- Where a servo's lead leaves the case, this part seals the hole, guards the lead against kinks and keeps a 20 N tug off the solder joints.
- Lead: three cores side by side, Ø1.5 mm each at 1.5 mm pitch.
- Datum: lead axis, and the outer face of the end wall.
- Wall: 3 mm thick. Its slot is 6.6 mm wide, closed 2 mm above the axis and open below, until a cover comes up to 2 mm below the axis. The cover does so with a rim at the outer face, 0.6 mm thick at the slot's middle and 1.2 mm at its sides.
- Grooves 0.4 mm deep run across the wall's outer face, from 0.5 to 2 mm below the axis and from 1 to 2.5 mm above it.
- Inside, a gasket's top lies 3 mm below the axis. The slot cuts through the spigot that presses it, and that gap must be filled.
- A circuit board stands 1.4 mm behind the wall.
- Outside, up to 8 mm may stand out.
- Oil, grease, rain and dust; 3,000 a year.

Grease inside and rain outside point to nitrile rubber. The boot is moulded lying down, parted through the lead's passage, which a flat core pin forms.

The neck is 7.0 × 4.4 mm in a space of 6.6 × 4.0, so closing the cover squeezes it by about a tenth. The cover's rim bears on only 0.6 to 1.2 mm of the neck's 3 mm, so this squeeze is there to seal and isn't counted on to hold the lead. The three passages are Ø1.3 for Ø1.5 cores, joined by a 0.6 mm slit, and the lead is bonded in along all 9.5 mm. The bond takes the tug: 20 N on some 110 mm² is about 0.2 MPa.

A flange 1 mm thick lies behind the wall and takes a tug. It is 8.6 × 6 mm and leaves 0.4 mm to the board. Outside, an 8 × 7 mm flange covers the slot's edges. The wall's grooves run in behind it, so it only shields, and the neck seals. From there the boot tapers to 6.2 × 5 mm at 5.5 mm from the wall, so the lead bends gradually.

Under the neck a foot 1 mm high fills the gap in the spigot and presses on the gasket there.

The model, in CadQuery:

```python
"""Cable boot. Along x; the back of its flange, at x = 0, lies on the end wall."""

import cadquery as cq

LENGTH = 40
LOWER_SEAM = 11  # the top of the cover's rim; this, SPIGOT_Z and LEAD_Z are heights above the case's bottom face
OVAL_CENTRES = 20
JOINT_PLAY = 0.03  # a side, between the spigot and the cover's rebate
REBATE_R = 9.4
SPIGOT_R, SPIGOT_Z = REBATE_R - JOINT_PLAY, 10
BAY_X1 = 17
LEAD_Z, CORE_D = 13, 1.5
BOOT_FLANGE_W, BOOT_FLANGE_H, BOOT_FLANGE_T = 8, 7, 1.2
BOOT_ROOT_W, BOOT_ROOT_H, BOOT_TIP_W, BOOT_TIP_H, BOOT_L, BOOT_R = 7.2, 6.2, 6.2, 5, 5.5, 0.6
BOOT_SLOT_W, BOOT_SLOT_H, BOOT_LIP = 6.6, 2 * (LEAD_Z - LOWER_SEAM), 1  # the slot opens toward the cover, and a flange of that height and thickness lies behind it
BOOT_TIGHT, BOOT_CORE_D, BOOT_SLIT = 0.4, 1.3, 0.6  # the cover's rim squeezes the neck by a tenth; the lead is bonded in


def rounded_rect(width, height):
    return cq.Sketch().rect(width, height).vertices().fillet(BOOT_R)


def oval(radius, z, height):
    return (
        cq.Workplane("XY", origin=(-LENGTH / 2, 0, z))
        .slot2D(OVAL_CENTRES + 2 * radius, 2 * radius)
        .extrude(height)
    )


def lead_passage():
    cores = (
        cq.Workplane("YZ")
        .rarray(CORE_D, 1, 3, 1)
        .circle(BOOT_CORE_D / 2)
        .extrude(LENGTH, both=True)
    )
    slit = cq.Workplane("YZ").rect(2 * CORE_D, BOOT_SLIT).extrude(LENGTH, both=True)
    return cores.union(slit)


wall = LENGTH / 2 - BAY_X1

flange = (
    cq.Workplane("YZ")
    .placeSketch(rounded_rect(BOOT_FLANGE_W, BOOT_FLANGE_H))
    .extrude(BOOT_FLANGE_T)
)
sleeve = (
    cq.Workplane("YZ", origin=(BOOT_FLANGE_T, 0, 0))
    .placeSketch(
        rounded_rect(BOOT_ROOT_W, BOOT_ROOT_H),
        rounded_rect(BOOT_TIP_W, BOOT_TIP_H).moved(cq.Location(cq.Vector(0, 0, BOOT_L - BOOT_FLANGE_T))),
    )
    .loft()
)

# Neck in the slot, the flange behind the wall, and the foot that closes the spigot over the gasket
neck = (
    cq.Workplane("YZ")
    .rect(BOOT_SLOT_W + BOOT_TIGHT, BOOT_SLOT_H + BOOT_TIGHT)
    .extrude(-wall)
)
lip = (
    cq.Workplane("YZ", origin=(-wall, 0, 0))
    .placeSketch(rounded_rect(BOOT_SLOT_W + 2 * BOOT_LIP, BOOT_SLOT_H + 2 * BOOT_LIP))
    .extrude(-BOOT_LIP)
)
foot = (
    cq.Workplane("XY", origin=(-wall / 2, 0, SPIGOT_Z - LEAD_Z))
    .rect(wall, BOOT_SLOT_W + BOOT_TIGHT)
    .extrude(LOWER_SEAM - SPIGOT_Z)
    .intersect(oval(SPIGOT_R, SPIGOT_Z - LEAD_Z, LOWER_SEAM - SPIGOT_Z))
)

boot = flange.union(sleeve).union(neck).union(lip).union(foot).cut(lead_passage())

result = boot
```
